The camera bar of an inspection drone hangs on two fixed axles. Each lies in a half-round bed in the front of a bracket, and this part holds it there.

- Axle: 7.98 mm across, its centre in the bracket's front face.
- Bed: 8 mm across and 5.5 mm long, starting at the bracket's inner side. A window for the leads takes away the floor of its last 1 mm. A lamp unit turns 0.5 mm beyond that side.
- Bracket: M2 threads in the front face, 9.5 mm above and below the axle, midway along the bed. The face extends 15 mm above and below.
- The axle must not turn under 0.05 N m.
- A frontal bump pushes the axle into the bed, away from this part; the rebound pulls on it, and the bar's weight acts across the joint.
- The camera bar is taken apart for repair, so the joint is opened often.
- 200 a year.

The clamp must grip the axle before it meets the bracket. I therefore cut the cap's half-round 0.3 mm short of the bracket's face, so both screws always press on the axle.

The motor's 0.05 N m is 12.5 N at the axle's 4 mm radius. Cap and bed share the grip, so with friction of 0.15 the screws need 12.5 / 0.15 / 2 = 42 N between them, little for two M2 screws.

The arch and both ears are 2.5 mm thick, with 1.6 mm radii where they meet. The cap is 5.5 mm wide, as long as the bed, and so stays clear of the turning lamp unit. It is 25 mm tall, which leaves 3 mm beyond each screw's centre.

Aluminium keeps its grip where a plastic cap would creep. The profile is constant along the axle, so it is milled from 6061 bar, and the two holes are drilled in a jig.

The model, in CadQuery:

```python
"""Saddle cap. The axle lies along x, and the bracket's inner side is at x = 61. The bracket's front face is y = 0, with the bracket toward +y; z is up."""

import cadquery as cq

CLEAR = {2: 2.2, 2.5: 2.7, 3: 3.2}  # ISO 273, fine
CORNER = 1.6  # of milled inside corners

MOUNT_X = 78
TILT_BEARING = (8, 12, 3.5)
BRACKET_X = (61, MOUNT_X)
SADDLE_W, SADDLE_T, SADDLE_HALF, SADDLE_SCREW, SADDLE_GAP = 5.5, 2.5, 12.5, 9.5, 0.3
SADDLE_X = BRACKET_X[0] + SADDLE_W / 2

section = cq.Workplane("YZ", origin=(BRACKET_X[0], 0, 0))
bracket_side = cq.Workplane("XY", origin=(BRACKET_X[0], -SADDLE_GAP, 0)).box(
    SADDLE_W, 20, 3 * SADDLE_HALF, centered=(False, False, True)
)

saddle = (
    section.circle(TILT_BEARING[0] / 2 + SADDLE_T)
    .extrude(SADDLE_W)
    .union(section.rect(2 * (SADDLE_GAP + SADDLE_T), 2 * SADDLE_HALF).extrude(SADDLE_W))
    .edges("|X")
    .filter(lambda e: 1 < abs(e.Center().z) < SADDLE_HALF - 1)
    .fillet(CORNER)
    .cut(section.circle(TILT_BEARING[0] / 2).extrude(SADDLE_W))
    .cut(bracket_side)
)

saddle = (
    saddle.copyWorkplane(cq.Workplane("XZ", origin=(SADDLE_X, -SADDLE_GAP - SADDLE_T, 0)))
    .pushPoints([(0, side * SADDLE_SCREW) for side in (-1, 1)])
    .hole(CLEAR[2])
)

result = saddle
```
